- Connects the bent tube of a relief valve to a CF16 port on a vacuum vessel, so that the valve can be taken off.
- Port side, datum the sealing face: CF16 standard, 34 mm outside, six M4 threads on a 27 mm circle, knife edge on 18.3 mm in a 21.4 mm recess. The copper gasket is 2 mm thick.
- Other side: a tube 14 mm outside with 1.5 mm wall, square to the face, joined for good and leak-tight.
- The M4 screws have 7 mm heads and go in from the tube side.
- Vacuum of 1e-8 mbar in use; when the pump warms, gas flows out at up to 20 kPa over atmosphere.
- 400 a year.

The standard fixes the sealing side: a knife edge on 18.3 mm, 0.65 below the face, in a 21.4 mm recess. The edge must bite into copper and the body must weld to the tube, and stainless steel 304 does both. The flange and its knife edge are turned from bar. The holes are drilled in a jig.

My choices are on the tube side. The flange is 7.5 mm thick. A 14.2 mm socket, 4 deep, holds the tube square for welding, and an 11 mm bore carries on at the tube's own inside width, so nothing narrows the gas path. Between socket and recess 2.3 mm of metal remains.

The six holes are 4.4 mm, clear for M4. The screw heads reach in to radius 10 and the tube ends at 7, which leaves 3 mm for the weld.

The model, in CadQuery:

```python
"""Relief flange."""

from math import radians, tan
import cadquery as cq

WELD_GAP = 0.2
CF_T = 7.5
CF_PCD = 27
CF_SOCKET = 4
CF_KNIFE = [(8.85, -1.2), (9.15, -0.65), (10.7, -0.65 - 1.55 * tan(radians(20))), (10.7, 0)]
ELBOW_D = 14
ELBOW_WALL = 1.5
CF_CLEAR = 4.4


def rim(piece, d, z):
    return piece.edges("%CIRCLE").filter(
        lambda e: abs(e.radius() - d / 2) < 0.01 and abs(e.Center().z - z) < 0.01
    )


def cf_flange():
    """CF16 flange with its knife edge, the face at z = 0."""
    recess = (
        cq.Workplane("XZ")
        .polyline([(0, 0), (0, CF_KNIFE[0][1]), *CF_KNIFE])
        .close()
        .revolve(360, (0, 0, 0), (0, 1, 0))
    )
    piece = cq.Workplane("XY").circle(34 / 2).extrude(-CF_T).cut(recess)
    return rim(piece, 2 * CF_KNIFE[2][0], CF_KNIFE[2][1]).fillet(0.5)


result = (
    cf_flange()
    .faces(">Z")
    .workplane(origin=(0, 0, 0))
    .hole(ELBOW_D - 2 * ELBOW_WALL)
    .faces("<Z")
    .workplane(origin=(0, 0, -CF_T))
    .hole(ELBOW_D + WELD_GAP, CF_SOCKET)
    .faces(">Z")
    .workplane(origin=(0, 0, 0))
    .polarArray(CF_PCD / 2, 30, 360, 6)
    .hole(CF_CLEAR)
)
```
